- Needed: 1,500 a year, three for each robot arm.
- It hides three cap screws at the bottom of a shallow dish in a joint's plastic end cap, and gives the cap a clean face.
- The dish is 3 mm deep. Its floor is a softly squared circle: 42 mm radius at 0°, 90°, 180° and 270°, and 39.5 mm halfway between.
- The screws stand in wells about 7.4 mm across on a 58 mm circle. Their heads lie about 2 mm below the dish floor.
- A technician removes it to open the joint, so it must come away without tools that could scar the cap.
- Wood dust, wiping down and occasional knocks; no mechanical load.

A flat sheet is enough, since the screw heads lie below the floor and the wells are only 7.4 mm wide. Polycarbonate 1 mm thick bridges them and takes knocks without cracking. It also leaves the face 2 mm below the dish's rim, where it is protected.

The outline follows the dish floor with 0.3 mm of room all round: 41.7 mm radius at the four corners and 39.2 mm at the four facets. The slightly squared form also sets its angle.

It is self-adhesive, so it needs no clips in the cap and peels off to bare the screws once an edge is up. The 0.3 mm gap at the floor is too narrow for a fingernail, and a blade pried in there would scar the cap, so a pull tab lifts that edge. It is of clear polyester film, 0.05 mm thick, 10 mm wide and 30 mm long, and goes on before the badge is laid in: 15 mm stuck to the adhesive under the edge, 1 mm up through the gap and 14 mm over the face. It sits on a facet, where the edge bows by only 0.16 mm across the tab's width. At a corner that is 0.44 mm, and the tab's straight fold wouldn't fit the gap. A 5 mm strip of removable double-sided tape holds the tab flat on the face, so that wiping doesn't catch it; the last 3 mm stay free for a fingernail. With one outline and no holes, the plate is cut from sheet on a steel-rule die, a cheap tool that suits 1,500 a year.

The model, in build123d:

```python
"""Cap badge. The self-adhesive plate in the large cap's dish; it peels off to bare the screws."""

import math
from build123d import *

RECESS = (45, 42.5)
BADGE_T = 1
TAB_T, TAB_W, TAB_OVER, TAB_ANGLE = 0.05, 10, 14, 135  # the pull tab of polyester film, on a facet clear of the screws' wells


def spot(r, angle, z=0):
    return Vector(r * math.cos(math.radians(angle)), r * math.sin(math.radians(angle)), z)


def facet_loop(z, corner, facet):
    """A circle that is drawn in on four sides."""
    count = 32
    points = [spot(corner - (corner - facet) * math.sin(4 * math.pi * k / count) ** 2, 360 * k / count, z) for k in range(count)]
    return Wire([Edge.make_spline(points, periodic=True, parameters=list(range(count + 1)))])


with BuildPart() as badge:
    extrude(Face(facet_loop(0, RECESS[0] - 3.3, RECESS[1] - 3.3)), BADGE_T, dir=(0, 0, 1))
    # The tab runs up the edge and over the face. Its other 15 mm sink into the adhesive underneath, and aren't drawn
    with Locations(Rot(0, 0, TAB_ANGLE) * Pos(RECESS[1] - 3.3 + TAB_T, 0, 0)):
        Box(TAB_OVER + TAB_T, TAB_W, BADGE_T + TAB_T, align=(Align.MAX, Align.CENTER, Align.MIN))

result = badge.part
```
